The rescue parachute of a cargo drone stands on this shelf in the rear fuselage. Datum: the middle of the parachute, x forward, with z 0 at the shelf's underside.

- Parachute: 1.35 kg, held by four M5 screws from above, in lock nuts glued under the shelf, on a pattern of 208 along x by 54 across. At 2.5 g it presses with 33 N. The launch adds a short recoil that its supplier has not yet stated. The canopy's pull goes elsewhere.
- The shelf hangs between two walls whose facing sides are at x -166 and x 150. The rear wall is 2 thick, the front one 3.
- Both walls have slots for tongues: 20.2 wide at y ±32, 6.2 high.
- Dry inside; 60 a year.

The shelf is a beam 316 mm long with the load near its middle, so thickness matters most. With 33 N at mid-span the moment is 2.6 N m. A 40 mm hole in the middle leaves 44 mm of width there, so 6 mm plywood sees about 10 MPa. In 3 mm it would be 40 MPa, with little left for the launch recoil. At the same 40 MPa, with its outer grain along x, the 6 mm shelf bears 4 x 33 = 132 N at mid-span, which leaves about 100 N for the recoil. A launcher may well kick harder, so the supplier's figure is needed before the shelf is cut. Above 100 N the shelf must be thicker, and the walls' slots higher with it.

It is laser-cut from birch plywood, 84 mm wide, which holds the 54 mm screw pattern with 15 mm to each edge. Two 20 mm tongues at each end pass into the walls' slots, so the shelf carries its load on wood and the glue only keeps it there. The rear tongues stop 0.2 mm short of the wall's far face, so that nothing stands proud of it. The screw holes are 5.5 mm.

CAD program (FreeCAD, mm):

```python
"""Parachute shelf."""

import FreeCAD as App
import Part
from FreeCAD import Vector

SIDES = (1, -1)  # left, right
CLEAR = {2.5: 2.9, 3: 3.4, 4: 4.5, 5: 5.5}  # ISO 273 clearance holes
PLY = 3
HULL = [
    (-790, 100, 636, 378, 495, 2.2, 2.2), (-660, 134, 653, 326, 495, 2.3, 2.4), (-490, 174, 685, 283, 495, 2.6, 2.9),
    (-330, 197, 724, 266, 495, 2.9, 3.1), (-200, 207, 741, 261, 495, 3, 3.1), (0, 212, 746, 260, 495, 3, 3.1),
    (180, 212, 749, 260, 495, 3, 3.1), (260, 211, 752, 261, 495, 3, 3.1), (360, 206, 748, 263, 495, 3, 3.1),
    (450, 197, 734, 268, 482, 2.9, 3.1), (545, 185, 708, 276, 467, 2.7, 3.1), (670, 159, 657, 291, 447, 2.5, 3),
    (772, 125, 591, 311, 432, 2.3, 2.7), (844, 88, 524, 337, 420, 2.2, 2.4), (891, 49, 464, 368, 413, 2.1, 2.2),
    (912, 6, 412, 408, 410, 2, 2),
]
TAIL_JOINT_X = HULL[0][0]
LID_X = -622
FRAME_T = 2
BAY_WALL_X = -472
CHUTE_SHELF_T = 6
CHUTE_BOLTS = (208, 54)
TAB_W = 20
TAB_Y = 32


def block(xs, ys, zs):
    return Part.makeBox(*(abs(b - a) for a, b in (xs, ys, zs)), Vector(min(xs), min(ys), min(zs)))


def hole(x, y, radius):
    return Part.makeCylinder(radius, CHUTE_SHELF_T + 2, Vector(x, y, -1))


first, last = TAIL_JOINT_X + FRAME_T - LID_X, BAY_WALL_X - LID_X
part = block((first, last), (-TAB_Y - TAB_W / 2, TAB_Y + TAB_W / 2), (0, CHUTE_SHELF_T))
tabs = [
    block((first - FRAME_T + 0.2, last + PLY), (side * TAB_Y - TAB_W / 2, side * TAB_Y + TAB_W / 2), (0, CHUTE_SHELF_T))
    for side in SIDES
]
part = part.multiFuse(tabs).removeSplitter()

holes = [hole(i * CHUTE_BOLTS[0] / 2, j * CHUTE_BOLTS[1] / 2, CLEAR[5] / 2) for i in SIDES for j in SIDES]
holes.append(hole(0, 0, 20))
part = part.cut(holes)

result = part
Part.show(result)
```
